- This part holds one wheel's gear motor and lets it move up and down on a robot's frame.
- Datum: the axle at the gearbox's front face; outboard is toward the wheel.
- Gearbox: 56 mm across, 48 mm long, boss 32 x 3 mm, four M5 threads on a 44 mm circle.
- Two vertical 10 mm posts, 50 mm before and behind the axle, 9 mm inboard. On each runs a ball bush 19 mm across and 55 mm long, rated 588 N.
- The wheel's inner face is 11 mm outboard, the middle of its tread 27 mm.
- Travel is 8 mm each way. At mid-travel the upper buffer is 59.5 mm above the axle, the lower stops 13.5 mm below it.
- Round each post a spring presses the part down through a washer 30 mm across, whose underside is 51.5 mm above the axle at mid-travel.
- At mid-travel, from 15.5 mm below the axle downward, the only room is a slot 72 mm wide.
- Tyre load up to 126 N; drive torque up to 6 N m, which means 96 N of thrust at the floor, 62.5 mm below the axle.
- 400 a year.

The wheel's squareness depends on the gearbox seat and two parallel bush bores, so I mill all three in one block of 6061. A bent or welded carrier would need the same machining afterwards.

- Thickness 30 mm: 5.5 mm of metal stays on each side of the 19 mm bores.
- A 57 mm pocket, 24 mm deep, takes the gearbox from inboard. The 6 mm wall left in front holds its boss and four screws, whose heads clear the wheel by about 2 mm.
- The body is 57 mm high: the 55 mm bush and a 2 mm lip on which it stands. Its top and bottom faces meet the stops after exactly 8 mm.
- Below, a 66 mm round nose leaves 4.5 mm round the pocket. Where it runs into the body, it clears the slot's upper edges by about 1 mm at the lowest position.

The tyre load acts 36 mm outboard of the posts: 126 × 36 / 2 = 2.3 N m a bush. The thrust acts 86.5 mm below the bushes' middle: 96 × 86.5 / 2 = 4.2 N m. On half a bush's length as lever, that is 83 N and 151 N. The thrust also acts 36 mm outboard of the posts, which adds 96 × 36 / 100 = 35 N along the axle on each bush. With the direct thrust of 48 N that makes 118 N along the axle and 199 N fore and aft, together 231 N: under half of 588 N.

CAD program (CadQuery, mm):

```python
"""Wheel carrier. A plate with a pocket for the gearbox. z runs outward along the axle from its inner face; y is up"""

import cadquery as cq

M5_CLEAR = 5.5
CHAMFER = 0.5
PLATE_T = 6
PLATE_Z = 41
FLOOR_Z = PLATE_Z + PLATE_T
WHEEL_D = 125
AXLE_Z = WHEEL_D / 2
GEAR_D = 56
GEAR_BOSS = 32
GEAR_PCD = 44
GEAR_GRIP = 6
CARRIER_T, CARRIER_W, CARRIER_R, NOSE_D, GEAR_POCKET, LIP_T = 30, 128, 10, 66, GEAR_D + 1, 2
TRAVEL = 8
STOP_T = 2
GUIDE_D = 10
GUIDE_Y = 50
BUSH_D = 19
BUSH_L = 55
BUSH_LIP_D = GUIDE_D + 2
CARRIER_Z = FLOOR_Z + STOP_T + TRAVEL
CARRIER_TOP = CARRIER_Z + LIP_T + BUSH_L


def carrier_outline():
    """Seen along the axle, which is the origin."""
    low = CARRIER_Z - AXLE_Z
    nose = cq.Workplane("XY").circle(NOSE_D / 2).extrude(CARRIER_T)
    return (
        cq.Workplane("XY")
        .center(0, (CARRIER_Z + CARRIER_TOP) / 2 - AXLE_Z)
        .rect(CARRIER_W, CARRIER_TOP - CARRIER_Z)
        .extrude(CARRIER_T)
        .edges("|Z")
        .fillet(1)
        .union(nose)
        .edges("|Z")
        .edges(cq.selectors.BoxSelector((-NOSE_D / 2 - 1, low - 0.5, 0), (NOSE_D / 2 + 1, low + 0.5, CARRIER_T)))
        .fillet(CARRIER_R)
    )


pocket_r, boss_r, pocket_z = GEAR_POCKET / 2, GEAR_BOSS / 2, CARRIER_T - GEAR_GRIP
gear_bore = (
    cq.Workplane("XZ")
    .polyline(
        [
            (0, 0),
            (pocket_r + CHAMFER, 0),
            (pocket_r, CHAMFER),
            (pocket_r, pocket_z),
            (boss_r + CHAMFER, pocket_z),
            (boss_r, pocket_z + CHAMFER),  # H7 for the gearbox's boss
            (boss_r, CARRIER_T),
            (0, CARRIER_T),
        ]
    )
    .close()
    .revolve(360, (0, 0), (0, 1))
)

carrier = (
    carrier_outline()
    .cut(gear_bore)
    .faces(">Z")
    .workplane(origin=(0, 0, CARRIER_T))
    .polarArray(GEAR_PCD / 2, 45, 360, 4)
    .hole(M5_CLEAR)
    .faces(">Y")
    .workplane(origin=(0, CARRIER_TOP - AXLE_Z, CARRIER_T / 2))
    .pushPoints([(-GUIDE_Y, 0), (GUIDE_Y, 0)])
    .cboreHole(BUSH_LIP_D, BUSH_D, BUSH_L)  # H7; a bush stands on the lip
    .faces(">Y")
    .edges("%CIRCLE")
    .chamfer(CHAMFER)
)

result = carrier
```
